The lower housing of a table-top waffle stick maker carries its hot plate, anchors the lid's latch and takes in the mains cord; 100,000 are needed a year. From the centre of the cooking face (y back, z up, table at z = -55 mm), two shoes, 15 wide and 6 high, sit at x = ±75 with their tops at z = -3.5 and reach y = -77.5 after a 5.7 mm forward slide; two spacers with skirts 7.2 mm wide inside stand at (-45, 75.5) and (55, 75.5), z = -10.5, under 3.5 mm screws. These seats may reach 180 °C. A 34 mm wide latch pivots at y = -134.2, z = 11.3, hooks on 27 mm below and pulls up with 30 N, and a hand holds the housing at the front. A heat shield lies at z = -31, and below it a 28 x 16 x 13 mm terminal block and a 6.8 mm cord need a place safe from spills, with a way out for three leads. The shield has slots round the rear spacers' seats and a 36 x 28 mm window, centred at (0, 30), for the leads. A cover on 2.9 mm screws at (±20, 62) shuts the terminals in from below; a clamp on two more at (±8, 76) and a grommet in a 10 mm hole hold the cord. Four rubber pads, 1 mm thick, plug into 4 mm holes under the feet.

Hot seats beside mains terminals call for a flame-retardant plastic that stays stiff, so I take a V-0 grade of PBT with 30% glass, injection-moulded with 2 mm walls and 2° draft.

The shoes slide in under the handle's top skin. Pockets there would normally need slides in the mould. I open a channel below each one, down the housing's front wall, so that the mould's steel reaches up and forms it directly.

The rear spacers sit on 7 mm bosses tied to the back wall. At the front, the handle is a loop round a 161 x 38 mm opening. The latch recess has a ramp that ends in a ledge, whose underside slopes at 39° so that the 30 N pull draws the hook inwards. Zigzag ribs 1.3 mm thick stop the bowed handle from twisting.

The terminals lie in a pocket that opens downwards. Its lead hole has a collar rising 4.5 mm above the pocket's top skin, so spills run round it. Twenty slots in the floor let cool air in.

The model, in build123d:

```python
"""Base shell."""

import math
from functools import cache
from build123d import *

SKIRT = 5
EARS = [(-45, 75.5), (55, 75.5)]
EAR_T = 2.5
TAB_X, TAB_W, TAB_T, TAB_TIP = 75, 12, 3, -76
WALL, DRAFT, HALF, FRONT, REAR = 2, 2, 121.5, -139.5, 95
BOW_R, NOSE_R, REAR_R = 360, 56, 24
HANDLE_Y, HANDLE_Z, RIM_Y, RIM_Z, REAR_Z, BEAD, BEAD_H = -72, -1.5, 66, -6.2, -17.5, 2, 4.5
GRIP_Y, GRIP_FRONT, GRIP_BOW, GRIP_R, GRIP_Z = -83, -120.6, 390, 16, -15.5  # the hand opening
NOTCH, NOTCH_Y, LEDGE_Y, LEDGE_Z, RAMP_Z = 18.5, -127.8, -130.5, -15.5, -12
NOSE_Z, HEEL_Z = -16, -32  # lower edge of the base's handle
FLOOR_Z, FLOOR_R = -40, 8
RIB = 1.3
TRUSS = [(20, -137), (36, -119), (53, -135), (68, -115), (88, -126), (80, -104), (114, -100), (88, -73)]  # ribs in the handles
FEET = [(-95, -56, 45), (95, -56, 135), (-85, 85, -90), (85, 85, -90)]  # x, y, heading
FOOT_R, FOOT_L, FOOT_Z, FOOT_DRAFT, FOOT_HOLE = 6, 12, -54, 5, 4
SINK = 2.6
SPACER_H = 3
SHOE = 1.5
BOX_X, BOX_Y, BOX_ROOF, BOX_Z = 26, (32.5, 91.5), -34, -50  # cord pocket
BOX_SCREWS, CLAMP_SCREWS, CLAMP_Z = [(-20, 62), (20, 62)], [(-8, 76), (8, 76)], -44.5
WAY_X, WAY_Y, WAY_Z, WAY_WALL = 7, (34, 39.5), -27.5, 1.5  # the leads' way out of the pocket
CORD_Z = -42
GROMMET = 10
BLOCK_Y = 51
POLE = 10
HOOK_RAKE = 26
LATCH_SHUT = 103
CUT, KEEP = Mode.SUBTRACT, Mode.INTERSECT
ON = (Align.CENTER, Align.CENTER, Align.MIN)
SIDES = (-1, 1)
BOSS_Z = -SKIRT - EAR_T - SPACER_H
SHOE_Z, SHOE_X = -SKIRT - TAB_T - SHOE, TAB_W / 2 + SHOE


def tan(degrees):
    return math.tan(math.radians(degrees))


def drafted(sketch, z0, z1, draft):
    """A sketch at height z0, drawn to z1. It narrows on the way, or widens if the draft is negative."""
    with BuildPart() as solid:
        with BuildSketch(Plane.XY.offset(z0)):
            add(sketch)
        extrude(amount=z1 - z0, taper=draft)
    return solid.part


def block(x0, x1, y0, y1, z0, z1, draft=0, r=0):
    """A drafted block that has its full size at z0."""
    with BuildSketch() as plan:
        with Locations(((x0 + x1) / 2, (y0 + y1) / 2)):
            Rectangle(abs(x1 - x0), abs(y1 - y0))
        if r:
            fillet(plan.vertices(), r)
    return drafted(plan.sketch, z0, z1, draft)


def posts(places, d, z0, z1, draft):
    """Drafted round bosses or core pins, d across at z0."""
    ends = [d / 2, d / 2 - abs(z1 - z0) * tan(draft)]
    with BuildPart() as solid:
        with Locations([(x, y, min(z0, z1)) for x, y in places]):
            Cone(*(ends if z1 > z0 else ends[::-1]), abs(z1 - z0), align=ON)
    return solid.part


def across(points, x0, x1):
    """A side profile (y, z), drawn from x0 to x1."""
    with BuildPart() as solid:
        with BuildSketch(Plane.YZ.offset(x0)):
            Polygon(*points, align=None)
        extrude(amount=x1 - x0, dir=(1, 0, 0))
    return solid.part


def outline(inset=0):
    """The housing's plan."""
    with BuildSketch() as plan:
        with Locations((0, REAR - inset)):
            Rectangle(2 * (HALF - inset), 300, align=(Align.CENTER, Align.MAX))
        with Locations((0, FRONT + BOW_R)):
            Circle(BOW_R - inset, mode=KEEP)
        fillet(plan.vertices().group_by(Axis.Y)[0], NOSE_R - inset)
        fillet(plan.vertices().group_by(Axis.Y)[-1], REAR_R - inset)
    return plan.sketch


def opening(more=0):
    """The plan of the hand opening."""
    with BuildSketch() as plan:
        with Locations((0, GRIP_FRONT + GRIP_BOW)):
            Circle(GRIP_BOW + more)
        with Locations((0, GRIP_Y + more)):
            Rectangle(500, 100, align=(Align.CENTER, Align.MAX), mode=KEEP)
        fillet(plan.vertices(), GRIP_R + more)
    return plan.sketch


def above_rim():
    """The rims lie below the plate, and fall away behind it so that the lid can open."""
    front = [(HANDLE_Y + (HANDLE_Z - z) * tan(DRAFT), z) for z in (20, RIM_Z)]
    return across([*front, (RIM_Y, RIM_Z), (REAR - 3, REAR_Z), (200, REAR_Z), (200, 20)], -200, 200)


def rim_bead():
    """The lip along each side, and the small ear at its front end."""
    with BuildPart() as bead:
        add(drafted(outline(-BEAD), RIM_Z, RIM_Z - BEAD_H, DRAFT))
        chamfer(bead.edges().group_by(Axis.Z)[0], 1.5)
        add(drafted(outline(WALL / 2), RIM_Z, RIM_Z - BEAD_H, DRAFT), mode=CUT)
        add(block(-200, 200, HANDLE_Y - 1, 200, 0, -20), mode=KEEP)
        add(posts([(s * (HALF + 0.4), HANDLE_Y - 1) for s in SIDES], 4.2, HANDLE_Z, RIM_Z - BEAD_H, DRAFT))
    return bead.part


def mounts():
    """Bosses for the plate's rear spacers, tied to the back wall."""
    return [posts(EARS, 7, BOSS_Z, -50, -0.5), *[block(x - 0.8, x + 0.8, y + 2, REAR, REAR_Z, -50, -0.5) for x, y in EARS]]


def mount_holes(floor):
    return posts(EARS, 2.8, BOSS_Z, floor, 0.3)


def truss(edge, root):
    """Zigzag ribs, which keep the bow of a handle from twisting under the latch."""
    runs = [(Vector(s * x0, y0), Vector(s * (x1 - x0), y1 - y0)) for s in SIDES for (x0, y0), (x1, y1) in zip(TRUSS, TRUSS[1:])]
    return [Location(start, math.degrees(math.atan2(run.Y, run.X))) * block(0, run.length, -RIB / 2, RIB / 2, edge, root, -0.5) for start, run in runs]


@cache
def tub(inset):
    with BuildPart() as solid:
        with BuildSketch(Plane.XY.offset(HANDLE_Z)):
            add(outline(inset))
            with Locations((0, HANDLE_Y - WALL + inset)):
                Rectangle(300, 300, align=(Align.CENTER, Align.MIN), mode=KEEP)
        extrude(amount=FLOOR_Z + inset - HANDLE_Z, taper=DRAFT)
        fillet(solid.edges().group_by(Axis.Z)[0], FLOOR_R - inset)
    return solid.part


def feet(inset):
    with BuildSketch() as plan:
        with Locations([Location((x, y), heading) for x, y, heading in FEET]):
            SlotCenterPoint((FOOT_L / 2, 0), (FOOT_L, 0), 2 * (FOOT_R - inset + inset * tan(FOOT_DRAFT)))
    with BuildPart() as solid:
        add(drafted(plan.sketch, FOOT_Z + inset, FLOOR_Z + FLOOR_R - 1, -FOOT_DRAFT))
        fillet(solid.edges().group_by(Axis.Z)[0], 2 - 0.6 * inset)
    return solid.part


def recess(more, bottom):
    """The latch's place in the base's handle: a ramp that ends in the ledge."""
    side = [(-150, HANDLE_Z), (NOTCH_Y + more, HANDLE_Z), (LEDGE_Y + more + 0.1, RAMP_Z), (LEDGE_Y + more - 0.1, 2 * LEDGE_Z - RAMP_Z), (-150, 2 * LEDGE_Z - RAMP_Z)]
    return across(side, -30, 30) & block(-NOTCH - more, NOTCH + more, -145, -100, HANDLE_Z, bottom, DRAFT)


def tab_channel(x):
    """The way by which the mould reaches up under the handle to form a shoe's pocket."""
    under = HANDLE_Z - WALL
    return block(x - SHOE_X - 0.3, x + SHOE_X + 0.3, TAB_TIP - SHOE - 1, HANDLE_Y + WALL * tan(DRAFT), under, FLOOR_Z - 1, -DRAFT)


def cord_pocket(more=0):
    return block(-BOX_X - more, BOX_X + more, BOX_Y[0] - more, BOX_Y[1] + more, BOX_Z, BOX_ROOF + more, 1, 3 + more)


under = HANDLE_Z - WALL
with BuildPart() as handle:
    add(truss(GRIP_Z + 0.3, under + 1))
    add([block(x - RIB / 2, x + RIB / 2, GRIP_Y, HANDLE_Y, GRIP_Z + 1, under + 1, -0.5) for x in (-50, 50)])
    add(block(-RIB / 2, RIB / 2, GRIP_Y, HANDLE_Y, GRIP_Z - 4, under + 1, -0.5))
    add([drafted(opening(WALL), HANDLE_Z, GRIP_Z, 1), recess(WALL, LEDGE_Z)])
    add(across([(LEDGE_Y + 0.5, LEDGE_Z), (LEDGE_Y + 3, LEDGE_Z), (LEDGE_Y + 3, LEDGE_Z + 2.5 * tan(HOOK_RAKE + LATCH_SHUT - 90))], -NOTCH, NOTCH), mode=CUT)  # the hook's seat
    add(drafted(outline(1.5), HANDLE_Z, HEEL_Z, 1), mode=KEEP)
    add(drafted(outline(), HANDLE_Z, HEEL_Z, DRAFT) - drafted(outline(2.8), under, HEEL_Z - 1, -0.5))
    add(across([(FRONT - 1, 0), (FRONT - 1, NOSE_Z), (HANDLE_Y - 0.5, HEEL_Z), (HANDLE_Y - 0.5, 0)], -200, 200), mode=KEEP)
    add([drafted(opening(), HANDLE_Z, GRIP_Z - 0.1, 1), recess(0, -19)], mode=CUT)
with BuildPart() as inside:
    add(mounts())
    add(block(-BOX_X - 2, BOX_X + 2, BOX_Y[0] - 2, REAR, FLOOR_Z, BOX_ROOF + WALL, 1, 2))
    add([block(s * TAB_X - SHOE_X - 3, s * TAB_X + SHOE_X + 3, HANDLE_Y - 2, HANDLE_Y + 2.6, SHOE_Z, FLOOR_Z, -DRAFT) for s in SIDES])
    add(tub(WALL / 2), mode=KEEP)
with BuildPart() as base:
    add([handle.part, tub(0), rim_bead(), feet(0)])
    back = REAR + (BOX_ROOF + 3 - HANDLE_Z) * tan(DRAFT)
    add(block(-BOX_X - 2.5, BOX_X + 2.5, BOX_Y[0] - 2.5, back, BOX_ROOF + 3, BOX_Z, DRAFT, 5))
    add([tub(WALL), feet(WALL), above_rim()], mode=CUT)
    add(inside.part)
    add([cord_pocket(), mount_holes(FLOOR_Z + WALL), *[tab_channel(s * TAB_X) for s in SIDES]], mode=CUT)
    # in the cord pocket: bosses, the cord's saddle and pegs for the terminal block
    add([posts(BOX_SCREWS, 6, BOX_Z + SINK, BOX_ROOF + 1, -1), posts(CLAMP_SCREWS, 6, CLAMP_Z, BOX_ROOF + 1, -1)])
    add(block(-6, 6, CLAMP_SCREWS[0][1] - 0.8, CLAMP_SCREWS[0][1] + 0.8, CLAMP_Z + 5, BOX_ROOF + 1, -1))
    add(posts([(s * POLE / 2, BLOCK_Y) for s in SIDES], 2.8, BOX_ROOF + 1, BOX_ROOF - 6, 0.5))
    add([posts(BOX_SCREWS, 2.3, BOX_Z + SINK, BOX_ROOF, 0.5), posts(CLAMP_SCREWS, 2.3, CLAMP_Z, BOX_ROOF, 0.5)], mode=CUT)
    # the wire way's collar rises through the shield: it keeps the leads off its edge, and spills out of the pocket
    add(block(-WAY_X - WAY_WALL, WAY_X + WAY_WALL, WAY_Y[0] - WAY_WALL, WAY_Y[1] + WAY_WALL, BOX_ROOF + 1, WAY_Z, 1, 2 + WAY_WALL))
    add(block(-WAY_X, WAY_X, *WAY_Y, BOX_ROOF, WAY_Z, -0.6, 2), mode=CUT)
    with BuildSketch(Plane.XZ.offset(1 - BOX_Y[1])):
        with Locations((0, CORD_Z)):
            Circle(GROMMET / 2)
            Trapezoid(GROMMET + 20 * tan(1), 10, 89, align=(Align.CENTER, Align.MAX))
    extrude(amount=-5, mode=CUT)
    with BuildSketch(Plane.XY.offset(FLOOR_Z - 1)):  # vents
        with Locations((-55, -20), (55, -20), (-55, 40), (55, 40)):
            with GridLocations(8, 0, 5, 1):
                SlotOverall(26, 3, rotation=90)
    extrude(amount=WALL + 2, mode=CUT)
    with Locations([(x, y, FOOT_Z) for x, y, _ in FEET]):
        Cylinder(FOOT_HOLE / 2, WALL + 1, align=ON, mode=CUT)

result = base.part
```
